A flight-control board with a motion sensor has to be shielded from rotor vibration. It weighs 7 g with its parts and hangs on four of the pieces wanted here, 400,000 a year.

The board is 0.8 mm thick and has 3.6 mm holes. Through each passes a screw with a 2.4 mm shoulder. The shoulder stands on a plastic post 4.4 mm across, and the screw's head is 4.6 mm across. Post and head end up 5.6 mm apart, with the board midway. The board must touch neither of them, nor the shoulder.

The blades excite it at up to 173 Hz and the motors from 430 Hz upward. Put the board's own resonance between the two. Fitting is by hand, before the board goes in.

I aim for about 230 Hz, above the blades and well below the motors. For 7 g that takes 0.007 x (2π x 230)² = 14.6 N/mm, or about 3.7 N/mm from each ring. Such a soft spring calls for silicone of about 20 Shore A. The stiffness is an estimate to be tested.

At 230 Hz the rings shield the sensor from the motors only. Damping aside, they pass 1 / ((430/230)² - 1) = 0.4 of the motors' shake at 430 Hz, but raise the blades' at 173 Hz to 1 / (1 - (173/230)²) = 2.3 times. So the rings alone don't meet the need: the motion sensor's low-pass filter must be set to about 40 Hz to take the blades' share out of its readings.

The ring is a grommet. A groove 0.8 mm wide and 3.6 mm across fits the board's hole, between flanges of 4.8 mm that fold to pass through. From each flange a thin lip, 3.2 mm inside and 4 mm outside, reaches toward the post or the screw's head. The free height is 6 mm, so the 5.6 mm gap squeezes each lip by 0.2 mm and there is no rattle.

Inside, only a narrow bead touches the 2.4 mm shoulder. It centres the board without stiffening it much sideways. The mould has two jaws that form the groove.

The model, in FreeCAD:

```python
"""Damping ring. A grommet of 20 Shore A, at its free height. It lines the board's hole, has a lip on each face and a narrow bead on the screw's shoulder, so the board touches neither screw nor post.
Four of 3.7 N/mm carry 7 g at 230 Hz: above the blades' 170 Hz, and well under the motors' 430 Hz and the gears' 4.3 kHz."""

import FreeCAD as App
import Part
from FreeCAD import Vector

BOARD_T = 0.8
BOARD_HOLE_D = 3.6
RING_D = 4.8
RING_FLANGE = 2.6
RING_LIP = (3.2, 4)
SHOULDER_D = 2.4

bore, inner, outer = SHOULDER_D / 2, RING_LIP[0] / 2, RING_LIP[1] / 2
half = [(BOARD_HOLE_D / 2, 0), (RING_D / 2, 0), (RING_D / 2, 0.4), (outer + 0.1, 0.7), (outer, RING_FLANGE), (inner, RING_FLANGE), (inner - 0.1, 0), (bore, -0.25)]
points = [Vector(r, 0, BOARD_T + z) for r, z in half] + [Vector(r, 0, -z) for r, z in half[::-1]]
profile = Part.Face(Part.makePolygon(points + [points[0]]))
ring = profile.revolve(Vector(0, 0, 0), Vector(0, 0, 1), 360)

result = ring
Part.show(result)
```
